The front half of a toy kitten's head, with the front of both ears. 100,000 a year. Datum: neck axis z, face toward -y, seam at y = 0; mm.

- Rear shell: meets at the seam. Four 2.6 screws come from behind at x, z = ±31, 22 and ±19, 69.5. Its bosses for them end at y = -18 and -13, each with a recess 5.7 wide and 1 deep that this part's boss enters.
- Eyes: 19.2 rims centred at ±21.4, -36.8, 53.7, looking 28° out and 26° up. Their flanges seat 3 behind the rim. Each iris behind has two 2.2 screws, at ±31.9, 43.6 and ±10.9, 63.8, seated at y = -27.2.
- Lamp board: front at y = -21.6, 2.6 screws at ±7.5, 53.7.
- Crown pad: oval, 11.8 to each side and 25.5 to the front; its ear there is 8 x 3 x 1.5, at z = 73.
- Neck: 20 stub with a 2 mm O-ring for friction, under a 26.6 flange at z = 3.15 to 4.95. Its wings, 9 wide to radius 15.2, must stop at ±25°.
- Wires are tied near 0, -12, 12.
- Loads: 90 N up on an ear, 1.5 N m on the neck.

The shell is a sculpted face outside and a mounting frame inside, so one ABS injection moulding does both. Everything is drawn along y, the way it leaves the mould. The eye windows too are cut along y, though the eyes look out at a slant, so they need no side cores.

Most walls are 1.8 mm. Left solid, the nose would be about 5 mm thick, and the last 10 mm of the ears' tips about 6 mm. Both would sink on the show side and slow the moulding, so they are cored from behind, along y, which leaves about 2 mm at the nose's front, and about 3 mm at its sides and at the tips. The floor round the neck is 3 mm, because the ear's pull lifts it against the stub's flange. Its half bore of 23.4 mm leaves 1.7 mm for the 2 mm O-ring, a squeeze of 15% that gives the friction. The bore flares at the seam, so the closing halves don't pinch the ring. Two ribs on the floor meet the wings at the ends of the turn.

Screw bosses run back from the face to the rear shell, irises and lamp board. A ribbed pocket, flared at its mouth, takes the crown pad's ear. A peg on a keel gives the cable tie its hold.

CAD program (FreeCAD, mm):

```python
"""Face shell."""

import math

import FreeCAD as App
import Part
from FreeCAD import Vector

WALL = 1.8
LEAN = math.tan(math.radians(1.5))  # draft where a shell leaves its parting
DRAFT = 0.7  # degrees, on bosses, ribs and flat lands
SLOPE = math.tan(math.radians(DRAFT))
PLAY = 0.1  # round a trapped ear or flange
RIB = 1.4
LEAD_IN = 0.5  # at the mouth of a pocket
FAR = 70  # a boss or rib runs so far, and is trimmed by its shell
BIG, SMALL = 2.6, 2.2  # screws for plastics
PILOT = {BIG: 2.05, SMALL: 1.75}
SPIGOT = 1
NECK_TURN = 25
HEAD = [  # height, half width, depth of the face, fullness of the face
    (0, 24, 30.5, 2.2), (3, 29, 36.5, 2.3), (8, 34, 42.5, 2.4), (15, 39, 47.5, 2.4), (24, 43, 51, 2.45), (34, 45, 52, 2.45), (44, 45, 50, 2.45),
    (54, 42.5, 46.5, 2.45), (63, 38, 42.5, 2.45), (70, 32.5, 38.5, 2.45), (76, 26, 33.5, 2.4), (80, 19, 27.5, 2.3), (82.5, 12, 18.5, 2.2), (84, 2, 3, 2)]
EYE_AT, EYE_OUT, EYE_UP, EYE_D = (21.4, -36.8, 53.7), 28, 26, 19.2  # the left eye's rim: middle, angles that it looks out and up, diameter
EYE_SEAT = 3
EYE_FLANGE = 1.8
IRIS_SCREW_X, IRIS_LUG = 14.6, (9.6, 2.2, 8)  # a lug on each side of the iris is screwed to the face: its depth behind the rim, thickness, width
EYE_BOARD_BACK = 15.2
EYE_SCREW_X = 7.5
SOCKET = (20, 58, 13, 14, 5.5)  # hollow round each eye: x, z, half width, half height, depth
BRIDGE = (0, 46, 9.5, 9, 5.8)  # ridge of the nose, likewise
CHEEK = (8, 40.7, 9.3, 6.2, 2)  # whisker pad, likewise
NOSE = [(0, 42.8), (3.4, 45), (5.9, 48.3), (4.1, 50), (0, 50.4)]  # the left half of its outline: x, z
NOSE_Y, NOSE_SLOPE = -57.3, 14  # its middle, and how far it leans back
MOUTH_Z, MOUTH_D = 37.7, 2.4
EAR_AT, EAR_TILT = (33, 65), 33  # x, z of its root, and its lean outward
EAR = [  # along the ear, inner edge, crest of the fold, outer edge, height of the fold
    (-16, -25.5, -12, 20.5, 22), (-5, -25.5, -12.5, 22.5, 22), (5, -24.5, -13.5, 21.8, 20.5), (12, -21.8, -13.3, 19.8, 18), (19, -19, -12.6, 16.7, 16),
    (26, -16.6, -11.5, 12.5, 13.5), (32, -14, -10, 7.8, 11), (37.5, -11, -7.7, 2.4, 7.8), (41.3, -8.5, -5.9, -1.7, 4.6), (42.8, -6.2, -5.2, -4.1, 1.2)]
EAR_RIM, EAR_WEB = 3.8, 2
PAD_HALF, PAD_FRONT = 11.8, 25.5  # the crown pad's outline about the seam
PAD_FOOT, PAD_EAR = 73, (8, 3, 1.5)  # underside; width, reach and thickness of its ears
HEAD_SCREWS = [(x * hand, z, meet) for x, z, meet in ((31, 22, 18), (19, 69.5, 13)) for hand in (1, -1)]  # x, z, and how far in front of the seam the bosses meet
STUB_D = 20
NECK_WALL = 3  # the head's floor and the body's top, which take a pull on an ear
FLANGE = (NECK_WALL + 0.15, NECK_WALL + WALL + 0.15)  # of the body's stub, inside the head
WING_W = 9
WING_R = 15.2
STOP_W = 2
O_RING = (STUB_D, 2)
RING_SQUEEZE = 0.3
NECK_BORE = STUB_D + 2 * (O_RING[1] - RING_SQUEEZE)
TIE_AT, TIE_PEG, TIE_BUNDLE = (0, -12, 12), 3, 4  # the neck's wires are tied to a peg of the face
X = Vector(1, 0, 0)
Y = Vector(0, 1, 0)
Z = Vector(0, 0, 1)


def polar(radius, degrees):
    return radius * math.cos(math.radians(degrees)), radius * math.sin(math.radians(degrees))


def eye_axis():
    out, up = math.radians(EYE_OUT), math.radians(EYE_UP)
    return Vector(math.sin(out) * math.cos(up), -math.cos(out) * math.cos(up), math.sin(up))


def eye_plane(hand):
    """An eye's frame in the head: z the way that the face leaves its mould, y the way that the eye leans from it."""
    n = eye_axis()
    lean = Vector(hand * n.x, 0, n.z)
    return App.Placement(Vector(hand * EYE_AT[0], *EYE_AT[1:]), App.Rotation(lean.cross(-Y), lean, -Y, "ZYX"))


EYE_LEAN = math.degrees(math.acos(-eye_axis().y))
EYE_SLANT = App.Rotation(X, -EYE_LEAN).multVec(Z)  # the normal of the rim's plane in the eye's frame


def polygon(points):
    points = [Vector(p) for p in points]
    return Part.makePolygon(points + points[:1])


def boss(tip, root, d):
    """A round with draft: d across at its tip, and wider at its root."""
    tip, root = Vector(tip), Vector(root)
    length = (root - tip).Length
    return Part.makeCone(d / 2, d / 2 + SLOPE * length, length, tip, root - tip)


def oblong(x, y, z, more):
    """The outline between the pairs x and z at the level y, that much larger all round."""
    (x0, x1), (z0, z1) = sorted(x), sorted(z)
    return polygon([(x0 - more, y, z0 - more), (x1 + more, y, z0 - more), (x1 + more, y, z1 + more), (x0 - more, y, z1 + more)])


def brick(x, y, z):
    """A block between the pairs x, y and z. It has draft, and widens toward the second y."""
    return Part.makeLoft([oblong(x, y[0], z, 0), oblong(x, y[1], z, SLOPE * abs(y[1] - y[0]))], True, True)


def past(origin, way):
    """All that lies beyond the plane through origin, along way."""
    block = Part.makeBox(4 * FAR, 4 * FAR, 2 * FAR, Vector(-2 * FAR, -2 * FAR, 0))
    return block.transformed(App.Placement(origin, App.Rotation(Z, way)).toMatrix())


def reach(room, at, d):
    """How far a hole of d can run from at before it meets the room's wall."""
    starts = [at + Vector(s, 0, -c) for c, s in (polar(d / 2, a) for a in range(10, 360, 90))]
    return min(max(at.y - v.Point.y for v in room.common(Part.makeLine(s, s - Y * FAR)).Vertexes) for s in starts)


def pilot_boss(room, x, z, size, meet, spigot=SPIGOT):
    """The boss that a screw bites in, which comes from the seam: its body and its hole."""
    tip = Vector(x, spigot - meet, z)
    deep, r = min(reach(room, tip, PILOT[size]) - 0.2, 8 * PILOT[size]), PILOT[size] / 2 + 0.02
    outline = [(0, -1), (size / 2 + 0.1, -1), (size / 2 + 0.1, 0), (r, 0.4), (r - deep * SLOPE, deep), (0, deep)]
    hole = Part.Face(polygon([tip - Z * radius - Y * height for radius, height in outline])).revolve(tip, -Y, 360)
    return boss(tip, (x, -FAR, z), 2.1 * size), hole


def turn_of(rows, s):
    return math.acos(max(-1, min(1, 1 - 2 * (s - rows[0][0]) / (rows[-1][0] - rows[0][0]))))


def row_at(rows, s):
    """The sizes at s, on curves through the rows that round off at both ends and never overshoot."""
    ts, t = [turn_of(rows, r[0]) for r in rows], turn_of(rows, s)
    k = min(sum(start <= t for start in ts), len(ts) - 1) - 1
    h = ts[k + 1] - ts[k]
    u, out = (t - ts[k]) / h, []
    for i in range(1, len(rows[0])):
        a, b, c = [(rows[j + 1][i] - rows[j][i]) / (ts[j + 1] - ts[j]) for j in (max(k - 1, 0), k, min(k + 1, len(ts) - 2))]
        p, q = [2 * m * b / (m + b) if m * b > 0 else 0 for m in (a, c)]
        out.append((1 + 2 * u) * (1 - u) ** 2 * rows[k][i] + u * (1 - u) ** 2 * h * p + u * u * (3 - 2 * u) * rows[k + 1][i] + u * u * (u - 1) * h * q)
    return out


def inset(rows, s, wall, ways):
    """The sizes at s, one wall further in; ways says for each size whether it shrinks (1), grows (-1) or stays (0)."""
    near = [(row_at(rows, s + wall * math.sin(a)), wall * math.cos(a)) for a in map(math.radians, range(-84, 85, 6))] if wall else []
    return [way * min(way * r[i] - d for r, d in near) if way and wall else size for i, (size, way) in enumerate(zip(row_at(rows, s), ways))]


def stations(first, last, count):
    return [first + (last - first) * (1 - math.cos(math.pi * k / (count - 1))) / 2 for k in range(count)]


def oval(angle, n):
    """A point of the unit outline of fullness n: 2 is a circle."""
    c, s = math.cos(angle), math.sin(angle)
    r = (abs(c) ** n + abs(s) ** n) ** (1 / n)
    return c / r, s / r


def curve(points):
    spline = Part.BSplineCurve()
    spline.interpolate(Points=points, Parameters=[float(k) for k in range(len(points))])
    return spline.toShape()


def half_section(points, back):
    """A curve through the points, which reaches back past the seam and is closed there."""
    points = [Vector(p) for p in points]
    a, b = points[0], points[-1]
    corners = [b, b + back, a + back, a]
    return Part.Wire([curve(points), *(Part.makeLine(p, q) for p, q in zip(corners, corners[1:]))])


def swell(spot, x, z):
    return spot[4] * math.exp(-((x - spot[0]) / spot[2]) ** 2 - ((z - spot[1]) / spot[3]) ** 2)


def ease(t):
    t = max(0, min(1, t))
    return t * t * (3 - 2 * t)


def face_relief(x, y, z, wall):
    """The face over the plain head: sockets, the nose's ridge, whisker pads, and a flat land round each eye."""
    x, front = abs(x), ease(-y / 24)
    y += front * (swell(SOCKET, x, z) + swell(SOCKET, -x, z) - swell(BRIDGE, x, z))
    r = math.hypot((x - CHEEK[0]) / CHEEK[2], (z - CHEEK[1]) / CHEEK[3])
    lip = ease((CHEEK[1] + 1 - z) / 4) * (not wall)
    y -= CHEEK[4] * (lip * ease((1.1 - r) / 0.3) * max(1 - 0.45 * r * r, 0) + (1 - lip) * ease((1.5 - r) / 1.4))
    n = eye_axis()
    dx, dz = x - EYE_AT[0], z - EYE_AT[2]
    dy = -(n.x * dx + n.z * dz) / n.y
    land = front * ease((1.2 * EYE_D - math.hypot(dx, dy, dz)) / (0.76 * EYE_D))
    return y + land * (EYE_AT[1] + dy - wall / n.y - y)


def head_form(wall=0.0):
    """Half the head: the face."""
    sections, levels, z = [], [], wall
    top = HEAD[-1][0] - 1.1 * wall
    while z < top - 0.2:
        levels.append(z)
        fine = 3.2 if wall else 1.1 + 2.1 * ease(abs(z - 39) / 20 - 0.25)
        z += min(fine, 0.4 + 0.5 * (z - wall), 0.45 * (top - z))
    count = 32 if wall else 56
    for z in [*levels, top]:
        half, deep, n = inset(HEAD, z, wall, (1, 1, 0))
        half, deep, rise, points = max(half, 1), max(deep, 1), SLOPE * (1 - ease(z / 20 - 0.1)), []
        for k in range(count + 1):
            t = 2 * k / count - 1
            c, s = oval(math.pi / 2 * (1 + 0.45 * t + 0.55 * t ** 3), n)
            x = c * (half - LEAN * deep * s)
            y = face_relief(x, -deep * s, z, wall)
            points.append((x, y, z + rise * abs(y)))
        sections.append(half_section(points, Vector(0, 1, -rise)))
    return Part.makeLoft(sections, True, False, False, 8)


def ear_form(hand, wall=0.0):
    """Half an ear. In front a fold runs up the inner edge and falls to a web with a raised rim."""
    (along_z, along_x), sections = polar(1, EAR_TILT), []
    first, last = EAR[0][0] + wall, EAR[-1][0] - wall * 1.5
    for s in stations(2 * first - last, last, 31)[15:]:
        ahead = wall * ease((s - 26) / 16) / 2  # the room narrows sooner than the tip, which keeps its wall
        inner, crest, outer, fold = row_at(EAR, s + ahead)
        foot = crest + min(0.5 * fold, 0.55 * (outer - crest))
        rim, web = min(EAR_RIM, 0.75 * fold), min(EAR_WEB, 0.6 * fold)
        if wall:
            inner, crest, foot, fold, web = inner + 1.1 * wall, crest - 0.1 * wall, foot - 1.05 * wall, fold - 1.2 * wall, 0
        outline = [(inner + (crest - inner) * a, -fold * b) for a, b in ((0, 0), (0.05, 0.25), (0.17, 0.52), (0.39, 0.77), (0.7, 0.94), (1, 1))]
        outline += [(crest + (foot - crest) * a, -web - (fold - web) * b) for a, b in ((0.27, 0.92), (0.48, 0.7), (0.65, 0.42), (0.83, 0.17))]
        if wall:
            outline += [(foot, 0)]
        else:
            lip = min(4.5, 0.45 * (outer - foot))
            outline += [(foot + (outer - lip - foot) * a, -web - (fold - web) * b - (rim - web) * c) for a, b, c in ((0.04, 0.04, 0), (0.22, 0, 0), (0.46, 0, 0.05), (0.72, 0, 0.3), (0.97, 0, 0.7))]
            outline += [(outer - lip * a, -rim * b) for a, b in ((0.52, 1), (0.22, 0.85), (0.06, 0.47), (0, 0))]
        points = [(hand * (EAR_AT[0] + s * along_x + u * along_z), y, EAR_AT[1] + s * along_z - u * along_x) for u, y in outline]
        sections.append(half_section(points, Vector(0, 0.8, 0)))
    return Part.makeLoft(sections, True, False, False, 8)


def nose_form(wall=0.0):
    """A rounded triangle that stands out of the muzzle as a low cushion; with wall, its core, half as wide and so far behind."""
    middle, sections = (NOSE[0][1] + NOSE[-1][1]) / 2 + 0.5, []
    outline = NOSE + [(-x, z) for x, z in NOSE[-2:0:-1]]
    for share, back in ((1.14, 8.5), (1.11, 5.8), (1.07, 3.5), (1.01, 1.9), (0.88, 1), (0.68, 0.48), (0.44, 0.18), (0.18, 0)):
        share, back = share / (2 if wall else 1), back + wall
        points = [Vector(x * share, NOSE_Y + back + (z - middle) * share * math.tan(math.radians(NOSE_SLOPE)), middle + (z - middle) * share) for x, z in outline]
        spline = Part.BSplineCurve()
        spline.interpolate(Points=points, PeriodicFlag=True)
        sections.append(Part.Wire([spline.toShape()]))
    return Part.makeLoft(sections, True, False, False, 8)


def head_skin(wall=0.0):
    """Half the head with its ears, cut off at the seam; with wall, the room inside, which reaches back past it."""
    skin = head_form(wall).fuse([ear_form(1, wall), ear_form(-1, wall)])
    if not wall:
        skin = skin.cut(Part.makeBox(4 * FAR, FAR, 4 * FAR, Vector(-2 * FAR, 0, -2 * FAR)))
    return skin.removeSplitter().fuse(nose_form(wall)).removeSplitter()


def eye_prism(more, low=-20, high=8, grow=0.0):
    """The eye's outline, that much larger, drawn along the face's pull; grow widens it inward."""
    ends = []
    for z in (low, high):
        ellipse = Part.Ellipse(Vector(0, 0, z), EYE_D / 2 + more - z * grow, EYE_D / 2 * -eye_axis().y + more - z * grow)
        ends.append(Part.Wire([ellipse.toShape()]))
    return Part.makeLoft(ends, True, True)


def iris_lugs(depth):
    """The axes of the four screws of the irises, at that depth behind the rims' middles."""
    return [eye_plane(hand).multVec(Vector(x, 0, -depth)) for hand in (1, -1) for x in (IRIS_SCREW_X, -IRIS_SCREW_X)]


def pad_window():
    """The notch that half the crown pad stands in."""
    half, deep = PAD_HALF + PLAY, PAD_FRONT + PLAY
    points = [(c * (half - 0.04 * deep * s), -deep * s, PAD_FOOT + PAD_EAR[2] + 0.4) for c, s in (oval(math.pi * k / 12, 2.4) for k in range(13))]
    return Part.Face(half_section(points, Vector(0, 2, 0))).extrude(Z * 14)


def pad_pocket():
    """Four ribs along y, flared at the mouth and hollow right out to the shell, round the crown pad's front ear."""
    root = PAD_FRONT + 0.3
    x, z = (-PAD_EAR[0] / 2 - PLAY, PAD_EAR[0] / 2 + PLAY), (PAD_FOOT - PLAY / 2, PAD_FOOT + PAD_EAR[2] + PLAY / 2)
    ribs = brick((x[0] - RIB, x[1] + RIB), (-root, -FAR), (z[0] - RIB, z[1] + RIB))
    less = SLOPE * (FAR / 3 - PAD_EAR[1] - 1.5)
    inside = brick((x[0] + less, x[1] - less), (-root - FAR / 3, 1 - root), (z[0] + less, z[1] - less))
    mouth = [oblong(x, -root - deep, z, more) for deep, more in ((-LEAD_IN, 1.5 * LEAD_IN), (3 * LEAD_IN, -0.5 * LEAD_IN))]
    return ribs.cut(inside).cut(Part.makeLoft(mouth, True, True))


def neck_hole():
    """The bore that grips the friction ring, flared at the seam so that the halves don't pinch it"""
    r = NECK_BORE / 2
    flare = [(r + LEAD_IN, 0), (r - 0.8, 4), (0.8 - r, 4), (-r - LEAD_IN, 0), (0.8 - r, -4), (r - 0.8, -4)]
    bore = Part.makeCylinder(r, NECK_WALL + 1.3, Vector(0, 0, -1))
    return bore.fuse(Part.Face(polygon([(x, y, -1) for x, y in flare])).extrude(Z * (NECK_WALL + 1.3))).removeSplitter()


def head_floor():
    return brick((-FAR, FAR), (2, -FAR), (-1, NECK_WALL - 0.03))


def neck_stops():
    """The ribs whose ends meet the stub's wings at the ends of the head's turn"""
    turn = App.Rotation(Z, NECK_TURN)
    corner, facing_way = turn.multVec(Vector(WING_R, WING_W / 2 + 0.05, 0)), turn.multVec(Y)
    return [brick((hand * (corner.x - STOP_W), hand * corner.x), (STOP_W - corner.y, -FAR), (0, FLANGE[1]))
            .common(past(Vector(hand * corner.x, -corner.y, 0), Vector(hand * facing_way.x, -facing_way.y, 0))) for hand in (1, -1)]


def tie_peg():
    """A peg on a keel along the floor"""
    z = TIE_AT[2] - (TIE_BUNDLE - TIE_PEG) / 2
    return [boss((0, TIE_AT[1] + 3, z), (0, -FAR, z), TIE_PEG - 0.04), brick((-RIB / 2, RIB / 2), (TIE_AT[1] - 6.5, -FAR), (0, z))]


def make_face_shell():
    room = head_form(WALL)
    joints = [pilot_boss(room, x, z, BIG, meet) for x, z, meet in HEAD_SCREWS]
    joints += [pilot_boss(room, x, EYE_AT[2], BIG, -EYE_AT[1] - EYE_BOARD_BACK, 0) for x in (EYE_SCREW_X, -EYE_SCREW_X)]
    joints += [pilot_boss(room, p.x, p.z, SMALL, -p.y, 0) for p in iris_lugs(IRIS_LUG[0])]
    bosses, holes = zip(*joints)
    eyes = [eye_plane(hand).toMatrix() for hand in (1, -1)]
    seat = eye_prism(EYE_FLANGE - 0.4, -14, 9, -SLOPE).cut(past(EYE_SLANT * -EYE_SEAT, -EYE_SLANT))
    hollow = head_skin(WALL).cut([seat.transformed(eye) for eye in eyes])
    hollow = hollow.cut([*bosses, pad_pocket(), head_floor(), *neck_stops(), *tie_peg()])
    face = head_skin().cut(hollow)
    face = face.cut([eye_prism(PLAY, -12, 9, SLOPE).transformed(eye) for eye in eyes])
    mouth = Part.makeCylinder(MOUTH_D / 2, FAR - 40, Vector(0, -FAR, MOUTH_Z), Y)
    return face.cut([*holes, pad_window(), neck_hole(), mouth]).removeSplitter()


result = make_face_shell()
Part.show(result)
```
